We need the flexible body of a robot's suction cup, 5,000 a year. It grips oily steel panels at 5 to 60 °C and must pull itself up by at least 18 mm under vacuum, then spring back.

It is carried by an aluminium adapter. Datum is the centre of the adapter's flange face; all depths run down from it. The flange is 30 mm across and 4 mm deep, with a groove 26 mm across at its floor from 1.2 to 2.9 mm. A stem 25 mm across, with a 21 mm mouth, ends at 14.5 mm. Air leaves through it by an 8 mm bore, which must stay open when the panel is fully drawn up. The stem must not touch the panel.

At -0.6 bar the body holds 246 N of pull or 225 N sideways on dry sheet. It stays round at -0.85 bar. Keep within a 95 mm circle and 49 mm of depth, with nothing above the datum.

Oil and a 60 °C limit point to NBR, injected round the adapter and vulcanised to it, so the bond seals and the groove adds a hold by shape.

Pulling 246 N at -0.6 bar takes a 72 mm circle. The lip seals at 81.5 mm, because the skirt's contact with the sheet loses some force. One and a half folds give 22 mm of stroke. The outer fold is filled to 6.8 mm thick so that it stays round under deep vacuum.

The deep skirt has a nearly flat sole, and twelve ribs and a raised ring stiffen it against side load. Four ring channels and twelve radial ones clear the oil.

Six pads under the stem stop the panel before it meets metal. The gaps between them total 54 mm², slightly more than the bore. The 35 mm waist has to stretch 41% to leave the mould's core, which hot NBR can do.

CAD program (build123d, mm):

```python
"""Bellows."""

from math import asin, atan2, cos, degrees, hypot, radians, sqrt, tan
from build123d import *

PLATE_W = 31.8  # mates with the 1 1/4 inch square T-slot cup holder
PLATE_T = 4.7
PLATE_CORNER = 1.5
PLATE_CHAMFER = 0.5  # leads the plate into the slot
NECK_D = 25
NECK_L = 10
NECK_FLATS = 22
NECK_FILLET = 0.3
FLANGE_D = 30
FLANGE_CHAMFER = 0.2
FLANGE_T = 1.2
ANCHOR_D = 26  # the rubber keys into this groove
ANCHOR_W = 1.7
FOOT_L = 4
STEM_D = 25  # backs the stop pads and takes side load from the waist
STEM_L = 14.5  # below the flange's top face
STEM_FILLET = 0.5
FOOT_CHAMFER = 0.3  # no sharp edge bears on the rubber
PORT_D = 9.5
PORT_SINK_D = 12.5
PORT_DEPTH = 7
BORE_D = 8  # nominal bore
MOUTH_D = 21  # stem and neck are drilled out from below in two steps
MOUTH_DEPTH = 12
HOLLOW_D = 18
HOLLOW_DEPTH = 19.5
DRILL_POINT = 140
ADAPTER_TOP = NECK_L + PLATE_T
ANCHOR_Z = -FLANGE_T - ANCHOR_W
GROOVE_IN_D = 19
GROOVE_OUT_D = 26
GROOVE_DEPTH = 2.25  # with the plate's play in the slot it makes up the ring's gland
GROOVE_LEAD = 0.3
GROOVE_EDGE = 0.2
FLANGE_Z = 39.5
COLLAR_Z = FLANGE_Z - FLANGE_CHAMFER
COLLAR_D = 40
COLLAR_ROUND = 1
COLLAR_BLEND = 5
UPPER_ANGLE = 42
LEDGE_W = 1.3  # the upper cone flares out just before the fold
LEDGE_ANGLE = 15
LEDGE_BLEND = 2
FOLD_D = 63
FOLD_Z = 20
FOLD_H = 3.4
FOLD_ROUND = 0.8
LOWER_ANGLE = 39
WAIST_ROUND = 0.6
SKIRT_ANGLE = 27
RIM_D = 83
RIM_H = 2.5
BEAD_D = 75.4  # centre line of the raised ring
BEAD_R = 2
ROOT_BLEND = 0.2  # of ring and ribs
RIB_COUNT = 12
RIB_W = 4.2
RIB_DEPTH = 2.3  # of the section, whose foot lies in the skirt
RIB_ROUND = 1
RIB_START_D = 52  # here the ribs fade into the skirt
RIB_SUNK = 0.05  # their tops end just under the ring's crest instead of tangent to it
SEAL_D = 81.5  # the rim is a thin lip, which seals on this edge
LIP_ANGLE = 60  # its inner face
RELIEF_H = 1.9  # the groove behind the lip lets it flex and leads the vacuum right up to it
RELIEF_R = SEAL_D / 2 - RELIEF_H / tan(radians(LIP_ANGLE))
RELIEF_ROUND = 0.6
SOLE_D = 75
SOLE_Z = 3.1  # at the waist; the deep skirt resists being drawn into a cone
SOLE_R = 105  # from there the sole curves down, so the lip bears first on bent sheet too
WAIST_D = 35  # inside; it stretches by 41% over the core of the mould
WAIST_INNER_ROUND = 4
LOWER_WALL = 2.5
UPPER_WALL = 2.3
FOLD_INNER_ROUND = 8.5  # fills the fold to a stiff ring, which keeps the stretched bellows round
SKIN = 1  # rubber over the foot and the stem
SKIN_ROUND = 0.8
THROAT_D = 22
STROKE = 22  # the folds meet just before the stop pads reach the work
STOP_R = STEM_D / 2 + SKIN
PAD_COUNT = 6
PAD_GAP = 4.5  # together as open as the bore
TREAD_D = 66  # the outermost ring channel
TREAD_ROWS = 4
TREAD_PITCH = 3
CHANNEL_W = 1  # ring channels take up the oil and core the skirt out into hoops
SKIRT_WALL = 2.1  # over their round roots
DRAIN_R = 0.6  # half-round radial channels lead oil and air to the waist


def slope(angle):
    return tan(radians(angle))


def height(cone, r):
    """Height at radius r of a cone, which is given as (radius, height, angle)."""
    r0, z0, angle = cone
    return z0 + (r - r0) * slope(angle)


def crossing(a, b):
    """The (radius, height) at which two cones meet."""
    r = (height(b, 0) - height(a, 0)) / (slope(a[2]) - slope(b[2]))
    return r, height(a, r)


def parallel(cone, distance):
    """The cone that lies so far above this one, square to its face."""
    r, z, angle = cone
    return r, z + distance / cos(radians(angle)), angle


def on_sole(r):
    """The (radius, height) of the sole at radius r."""
    return r, SOLE_Z - SOLE_R + sqrt(SOLE_R**2 - (r - WAIST_D / 2) ** 2)


SKIRT = (RIM_D / 2, RIM_H, -SKIRT_ANGLE)
SOLE_CENTRE = (WAIST_D / 2, SOLE_Z - SOLE_R)
LOWER_CONE = (FOLD_D / 2, FOLD_Z, LOWER_ANGLE)
LEDGE = (FOLD_D / 2, FOLD_Z + FOLD_H, -LEDGE_ANGLE)
UPPER_CONE = (FOLD_D / 2 - LEDGE_W, height(LEDGE, FOLD_D / 2 - LEDGE_W), -UPPER_ANGLE)
ROOF = (0, FLANGE_Z - FOOT_L - SKIN, 0)
LIP_PLANE = Plane.XY.offset(-FLANGE_Z)
CUP_SECTION = Plane(LIP_PLANE.origin, x_dir=(1, 0, 0), z_dir=(0, -1, 0))


def wall_section():
    """Half the section of the rubber, from corners (radius, height, rounding)."""
    lower_inside, upper_inside = parallel(LOWER_CONE, LOWER_WALL), parallel(UPPER_CONE, -UPPER_WALL)
    sole_in, sole_out = on_sole(WAIST_D / 2), on_sole(SOLE_D / 2)
    corners = [
        (RIM_D / 2, 0, 0),
        (RIM_D / 2, RIM_H, 0),
        (*crossing(SKIRT, LOWER_CONE), WAIST_ROUND),
        (FOLD_D / 2, FOLD_Z, 0),
        (FOLD_D / 2, FOLD_Z + FOLD_H, FOLD_ROUND),
        (*crossing(LEDGE, UPPER_CONE), LEDGE_BLEND),
        (COLLAR_D / 2, height(UPPER_CONE, COLLAR_D / 2), COLLAR_BLEND),
        (COLLAR_D / 2, COLLAR_Z, COLLAR_ROUND),
        (THROAT_D / 2, COLLAR_Z, 0),
        (THROAT_D / 2, STROKE, SKIN_ROUND),
        (STOP_R, STROKE, SKIN_ROUND),
        (STOP_R, height(ROOF, STOP_R), SKIN_ROUND),
        (*crossing(ROOF, upper_inside), SKIN_ROUND),
        (*crossing(upper_inside, lower_inside), FOLD_INNER_ROUND),
        (WAIST_D / 2, height(lower_inside, WAIST_D / 2), WAIST_INNER_ROUND),
        (*sole_in, 0),
        (*sole_out, 0),
        (RELIEF_R, RELIEF_H, RELIEF_ROUND),
        (SEAL_D / 2, 0, 0),
    ]
    with BuildSketch() as section:
        Polygon(*[(r, z) for r, z, _ in corners], align=None)
        for r, z, rounding in corners:
            if rounding:
                fillet(section.vertices().sort_by_distance((r, z, 0))[0], rounding)

        # Hollow sole, rounded into the waist
        with BuildLine():
            RadiusArc(sole_in, sole_out, SOLE_R)
            Line(sole_out, sole_in)
        make_face(mode=Mode.SUBTRACT)
        fillet(section.vertices().sort_by_distance((*sole_in, 0))[0], RELIEF_ROUND)

        # Raised ring, blended into the skirt
        bead = Vector(BEAD_D / 2, height(SKIRT, BEAD_D / 2))
        with Locations(bead):
            Circle(BEAD_R)
        roots = [bead + Vector(side * BEAD_R, 0).rotate(Axis.Z, -SKIRT_ANGLE) for side in (-1, 1)]
        fillet([section.vertices().sort_by_distance(root)[0] for root in roots], ROOT_BLEND)
    return section.sketch


def skirt_rib():
    """One rib along +X: its top runs from the skirt to the crest of the raised ring."""
    start_r, bead_r = RIB_START_D / 2, BEAD_D / 2
    run, fall = bead_r - start_r, height(SKIRT, start_r) - height(SKIRT, bead_r)
    wedge = asin((BEAD_R - RIB_SUNK) / hypot(run, fall))
    way = Vector(1, 0, -tan(atan2(fall, run) - wedge))
    start = Plane((start_r, 0, height(SKIRT, start_r) - FLANGE_Z), x_dir=(0, 1, 0), z_dir=way)
    with BuildPart() as rib:
        with BuildSketch(start.offset(-RIB_ROUND)) as section:
            Rectangle(RIB_W, RIB_DEPTH, align=(Align.CENTER, Align.MAX))
            fillet(section.vertices().group_by(Axis.Y)[-1], RIB_ROUND)
        extrude(amount=RIB_ROUND + hypot(run, fall) * cos(wedge))
    return rib.part


def drain():
    """One radial channel along +X: it follows the sole from the waist into the groove behind the lip."""
    end_r = RELIEF_R - RELIEF_ROUND / 2
    centre = CUP_SECTION.from_local_coords(SOLE_CENTRE)
    with BuildPart() as channel:
        with BuildSketch(Plane((WAIST_D / 2, 0, SOLE_Z - FLANGE_Z), x_dir=(0, 0, -1), z_dir=(1, 0, 0))) as mouth:
            Circle(DRAIN_R)
        revolve(axis=Axis(centre, (0, 1, 0)), revolution_arc=degrees(asin((end_r - WAIST_D / 2) / SOLE_R)))
        extrude(mouth.sketch, amount=-DRAIN_R)
    return channel.part


def on_skirt(edge):
    """Whether the edge lies in the skirt's upper face."""
    return all(abs(p.Z + FLANGE_Z - height(SKIRT, hypot(p.X, p.Y))) < 0.01 for p in edge.positions([0.1, 0.5, 0.9]))


def rims(builder, *circles):
    """The round edges at each (diameter, z)."""
    edges = builder.edges().filter_by(GeomType.CIRCLE)
    return [edges.sort_by_distance((0, d / 2, z))[0] for d, z in circles]


def make_adapter():
    with BuildPart() as adapter:
        # Slide-in plate
        with BuildSketch(Plane.XY.offset(NECK_L)) as plate:
            Rectangle(PLATE_W, PLATE_W)
            chamfer(plate.vertices(), PLATE_CORNER)
        extrude(amount=PLATE_T)
        chamfer(adapter.edges().filter_by(Plane.XY), PLATE_CHAMFER)

        # Neck, foot and stem
        for diameter, length in ((NECK_D, NECK_L), (FLANGE_D, -FOOT_L), (STEM_D, -STEM_L)):
            with BuildSketch():
                Circle(diameter / 2)
            extrude(amount=length)
        fillet(rims(adapter, (NECK_D, 0), (NECK_D, NECK_L)), NECK_FILLET)
        fillet(rims(adapter, (STEM_D, -FOOT_L)), STEM_FILLET)
        chamfer(rims(adapter, (FLANGE_D, 0)), FLANGE_CHAMFER)

        # Anchor groove
        with BuildSketch(Plane.XY.offset(ANCHOR_Z)):
            Circle(FLANGE_D / 2)
            Circle(ANCHOR_D / 2, mode=Mode.SUBTRACT)
        extrude(amount=ANCHOR_W, mode=Mode.SUBTRACT)

        # Spanner flats; the cutter leaves their roots sharp
        with BuildSketch():
            with PolarLocations(NECK_FLATS / 2, 2):
                Rectangle(NECK_D / 2, NECK_D, align=(Align.MIN, Align.CENTER))
        extrude(amount=NECK_L, mode=Mode.SUBTRACT)

        # Countersunk vacuum port, which steps down to the bore and opens into the hollow
        port_z, hollow_z, mouth_z = ADAPTER_TOP - PORT_DEPTH, HOLLOW_DEPTH - STEM_L, MOUTH_DEPTH - STEM_L
        with BuildSketch(Plane.XZ):
            Polygon(
                (0, -STEM_L),
                (MOUTH_D / 2, -STEM_L),
                (MOUTH_D / 2, mouth_z),
                (HOLLOW_D / 2, mouth_z + (MOUTH_D - HOLLOW_D) / 2 / slope(DRILL_POINT / 2)),
                (HOLLOW_D / 2, hollow_z),
                (BORE_D / 2, hollow_z + (HOLLOW_D - BORE_D) / 2 / slope(DRILL_POINT / 2)),
                (BORE_D / 2, port_z - (PORT_D - BORE_D) / 2 / slope(DRILL_POINT / 2)),
                (PORT_D / 2, port_z),
                (PORT_D / 2, ADAPTER_TOP - (PORT_SINK_D - PORT_D) / 2),
                (PORT_SINK_D / 2, ADAPTER_TOP),
                (0, ADAPTER_TOP),
                align=None,
            )
        revolve(axis=Axis.Z, mode=Mode.SUBTRACT)

        # O-ring groove with a lead-in on its inner land and a broken outer edge; milled in full circles instead of face-turned
        with BuildSketch(Plane.XY.offset(ADAPTER_TOP)):
            Circle(GROOVE_OUT_D / 2)
            Circle(GROOVE_IN_D / 2, mode=Mode.SUBTRACT)
        extrude(amount=-GROOVE_DEPTH, mode=Mode.SUBTRACT)
        chamfer(rims(adapter, (GROOVE_IN_D, ADAPTER_TOP)), GROOVE_LEAD)
        chamfer(rims(adapter, (GROOVE_OUT_D, ADAPTER_TOP)), GROOVE_EDGE)

        # Broken edges inside the cup
        buried = (FLANGE_D, -FLANGE_T), (FLANGE_D, ANCHOR_Z), (FLANGE_D, -FOOT_L), (STEM_D, -STEM_L)
        chamfer(rims(adapter, *buried), FOOT_CHAMFER)
    return adapter.part


def rubber_body():
    """The rubber as the mould shapes it, without the room that the adapter takes."""
    wall, rib, channel = wall_section(), skirt_rib(), drain()
    with BuildPart() as body:
        # Lip, skirt, folds, collar and centre stop
        revolve(CUP_SECTION * wall, axis=Axis.Z)

        # Ribs, blended into the skirt
        with PolarLocations(0, RIB_COUNT):
            add(rib)
        fillet(body.edges().filter_by(GeomType.CIRCLE, reverse=True).filter_by(on_skirt), ROOT_BLEND)

        # Tread for oiled sheet: ring channels, and a radial one under each rib
        with BuildSketch(CUP_SECTION):
            for row in range(TREAD_ROWS):
                r = TREAD_D / 2 - row * TREAD_PITCH
                with Locations((r, 0)):
                    SlotOverall(2 * height(parallel(SKIRT, -SKIRT_WALL), r), CHANNEL_W, rotation=90)
        revolve(axis=Axis.Z, mode=Mode.SUBTRACT)
        with PolarLocations(0, RIB_COUNT):
            add(channel, mode=Mode.SUBTRACT)

        # Air gaps between the stop pads
        with BuildSketch(LIP_PLANE.offset(STROKE)):
            with PolarLocations(0, PAD_COUNT):
                Rectangle(STOP_R + SKIN_ROUND, PAD_GAP, align=(Align.MIN, Align.CENTER))
        extrude(amount=FLANGE_Z - STEM_L - SKIN - STROKE, mode=Mode.SUBTRACT)
    return body.part


body, insert = rubber_body(), make_adapter()
with BuildPart() as bellows:
    add(body)
    add(insert, mode=Mode.SUBTRACT)

result = bellows.part
```
